This part carries the rotor of a 93 W motor and drives a hypoid ring gear directly, at a ratio of 28/3. Positions are from the front face of the front bearing, positive toward the fan.

The ring gear's axis crosses at -47.3 mm, at right angles and offset by 10 mm. Seen toward the ring gear's toothed face, with this part coming in from the right, that axis lies below this part's. Its 28 teeth lie between radii of 17 and 23 mm, with tips 3.05 mm from this part's axis. A seal lip for 15 mm runs at -8. The front bearing (15 mm bore) fills 0 to 11 and takes all thrust, with a little end play. The rotor core (17 mm bore) fills 37 to 97, the rear bearing (12 mm bore) 130 to 140. The fan, with a 9 mm bore and a flat 3.6 mm from the axis, fills 147 to 159.

Torque is 0.53 N m at 1,674 rpm and an estimated 0.74 N m at starting, either way. Grease at the gear; 10,000 hours. 6,000 a year.

The ratio calls for three teeth on a very slim pinion. It is 9.5 mm across with a 5.5 mm root, which leaves no room for a bore, so I cut it on the shaft itself. At starting the root twists at 16 x 740 / (π x 5.5³) = 23 MPa.

The pinion is cylindrical with a constant lead of 12.9 mm, so end play does not change the mesh. Its gaps lean 30° on one side and 20° on the other, so that both flanks bear in spite of the offset.

Thrust at starting is 2π x 0.74 / 0.0129 = 360 N and reverses. A 20 mm shoulder and a circlip groove therefore hold the front bearing from both sides.

The tooth load bends the root harder than it twists it. Beside the thrust, 740 / 3.9 = 190 N act sideways at the teeth's middle radius, and up to 360 x tan 30° = 208 N push the pinion off the ring gear. Where the full-depth gaps end, 6.7 mm behind the middle of the mesh, these make √((208 x 6.7 + 360 x 3.9)² + (190 x 6.7)²) = 3,070 N mm, or 32 x 3,070 / (π x 5.5³) = 188 MPa. The core of 16MnCr5 yields at about 600 MPa, so the root bears the start. But the shaft turns under this load, so the bending reverses at every turn, 1,674 x 60 x 10,000 = 1,000 million times. In running it is 188 x 0.53 / 0.74 = 135 MPa. The steel endures about 400 MPa of reversed bending, and some 200 MPa if the gaps' corners halve that, so the root holds.

From the 20 mm shoulder, diameters fall toward each end, so the core and front bearing slide freely to their seats. The rear bearing's diameter runs on 7 mm past it and the fan's 4 mm, so these two are pressed on over that much more. A cone behind the pinion spreads the seal lip onto its 14.94 mm track.

The material is 16MnCr5, turned from bar. Pinion and seal track are case-hardened 0.25 mm deep, and the flanks polished because they slide.

The model, in CadQuery:

```python
"""Motor shaft."""

import cadquery as cq
from math import cos, radians, sin, sqrt, tan

BREAK = 0.5
EDGE = 0.3
PRESS = 0.03
BEARING_FIT = 0.01
FAN_FIT = 0.08
RELIEF = 0.06
BEARINGS = {"6201-2RS": (12, 32, 10), "6202-2RS": (15, 35, 11)}
REAR_BRG, FRONT_BRG = BEARINGS.values()
IN_SEAL = (15, 30, 7)
SHAFT_RING, FAN_CLIP = (14.3, 18.7, 1), (7, 14, 0.9)
STARTS = 3
OFFSET = 10
FIRST_PINION, SECOND_GEAR = (1, 14, 0.3, -21, -1), (1, 54, -0.3, -16, -3)  # module, teeth, shift, from, to
SECOND_PINION, OUTPUT_GEAR = (1.25, 14, 0.35, -3, 23), (1.25, 70, -0.35, -2, 22)
FIRST_CENTRES = FIRST_PINION[0] * (FIRST_PINION[1] + SECOND_GEAR[1]) / 2
SECOND_CENTRES = SECOND_PINION[0] * (SECOND_PINION[1] + OUTPUT_GEAR[1]) / 2
SECOND_ANGLE = -20
SECOND_AT = (SECOND_CENTRES * cos(radians(SECOND_ANGLE)), SECOND_CENTRES * sin(radians(SECOND_ANGLE)))
FIRST_AT = (SECOND_AT[0] + sqrt(FIRST_CENTRES**2 - (OFFSET - SECOND_AT[1]) ** 2), OFFSET)
TOE, PULL_OUT, RUN_OUT, SHANK_END, PINION_D = 14.5, 24, 2.5, 29, 9.5  # toe, pull-out and shank end are measured from the ring gear's axis, the run-out from the pull-out
LEAD, TOOTH_DEPTH, ROOT_WIDTH = 12.9, 2, 0.9
TOE_FLANK, HEEL_FLANK = 30, 20  # the sides of a gap lean unequally, so that both bear in spite of the offset
TIP_GAP = 0.3
CENTRE_HOLE = 2.2
FRAME_X = 116
FRAME_L = 133
FRONT_BRG_Z = 0
SEAL_Z = -10
PLATE_Z = FRONT_BRG_Z + FRONT_BRG[2]
REAR_BRG_Z = -3
STACK = 60
STACK_Z = 67
ROTOR_SEAT = 17
FAN_Z = 14
FAN_H = 22
FAN_HUB = 12
FAN_SEAT = 9
FAN_FLAT = 3.6


def slope(angle):
    return tan(radians(angle))


def polar(r, angle):
    return r * cos(radians(angle)), r * sin(radians(angle))


def turned(profile):
    return cq.Workplane("XZ").polyline(profile).close().revolve(360, (0, 0, 0), (0, 1, 0))


def ring(bore, d, z0, z1):
    return cq.Workplane("XY", origin=(0, 0, z0)).circle(d / 2).circle(bore / 2).extrude(z1 - z0)


def stepped(start, steps):
    """Outline of a shaft from (diameter, end) steps: outer corners are broken, and slight steps are ramps."""
    points, sizes = [], [0, *(d for d, _ in steps), 0]
    for before, (d, end), after in zip(sizes, steps, sizes[2:]):
        points += [(d / 2 - EDGE, start), (d / 2, start + EDGE)] if d > before + 2 * EDGE else [(d / 2, start + BREAK * (d > before))]
        points += [(d / 2, end - EDGE), (d / 2 - EDGE, end)] if d > after + 2 * EDGE else [(d / 2, end - BREAK * (d > after))]
        start = end
    return points


def blank(outline):
    return turned(outline + [(0, outline[-1][1]), (0, outline[0][1])])


FRONT_D, REAR_D = FRONT_BRG[0] + BEARING_FIT, REAR_BRG[0] + BEARING_FIT
IN_TRACK = IN_SEAL[0] - RELIEF
CROSSING = FIRST_AT[0] - FRAME_X
FAN_START, CLIP_Z, CIRCLIP_Z, CLIP_GROOVE = FRAME_L + FAN_Z, FRAME_L + FAN_Z + FAN_HUB, FRONT_BRG_Z - SHAFT_RING[2], 1.1
PINION_ROOT = PINION_D / 2 - TOOTH_DEPTH
MOTOR_SHAFT = [*stepped(CROSSING + TOE, [(PINION_D, SEAL_Z)])[:2], (PINION_D / 2, CROSSING + SHANK_END), (IN_TRACK / 2, SEAL_Z),
               *stepped(SEAL_Z, [(IN_TRACK, FRONT_BRG_Z), (FRONT_D, PLATE_Z), (20, STACK_Z - STACK / 2), (ROTOR_SEAT + PRESS, STACK_Z + STACK / 2 + 1),
                                 (ROTOR_SEAT - 0.2, FRAME_L + REAR_BRG_Z), (REAR_D, FAN_START), (FAN_SEAT + FAN_FIT, CLIP_Z + 4)])[2:]]


def centre_hole():
    return turned([(0, 0), (CENTRE_HOLE * slope(30), 0), (0, -CENTRE_HOLE)])


def gap_section(x):
    high, half = TOOTH_DEPTH + TIP_GAP, ROOT_WIDTH / 2
    root, angle = PINION_ROOT + max(x - PULL_OUT, 0), 360 * (x - TOE) / LEAD
    plane = cq.Plane(origin=(*polar(root, angle), CROSSING + x), xDir=(*polar(1, angle), 0), normal=(*polar(1, angle - 90), 0))
    points = [(0, -half), (high, -half - high * slope(TOE_FLANK)), (high, half + high * slope(HEEL_FLANK)), (0, half)]
    return cq.Wire.makePolygon([plane.toWorldCoords(p) for p in points], close=True)


def pinion_gap():
    """One right-hand gap, which pulls out of the shank behind the mesh."""
    mesh, run_out = (
        cq.Solid.makeLoft([gap_section(start + (end - start) * k / 16) for k in range(17)])
        for start, end in ((TOE - 2, PULL_OUT), (PULL_OUT, PULL_OUT + RUN_OUT))
    )
    return cq.Workplane(obj=mesh).union(cq.Workplane(obj=run_out))


gap = pinion_gap()
shaft = blank(MOTOR_SHAFT).cut(centre_hole().translate((0, 0, MOTOR_SHAFT[-1][1])))
for clip, z in ((SHAFT_RING, CIRCLIP_Z), (FAN_CLIP, CLIP_Z)):
    shaft = shaft.cut(ring(clip[0], 20, z, z + CLIP_GROOVE))
shaft = shaft.cut(
    cq.Workplane("XY", origin=(FAN_FLAT, 0, FAN_START)).box(FAN_SEAT, FAN_SEAT, FAN_H, centered=(False, True, False))
)
for k in range(STARTS):
    shaft = shaft.cut(gap.rotate((0, 0, 0), (0, 0, 1), 360 * k / STARTS))

result = shaft
```
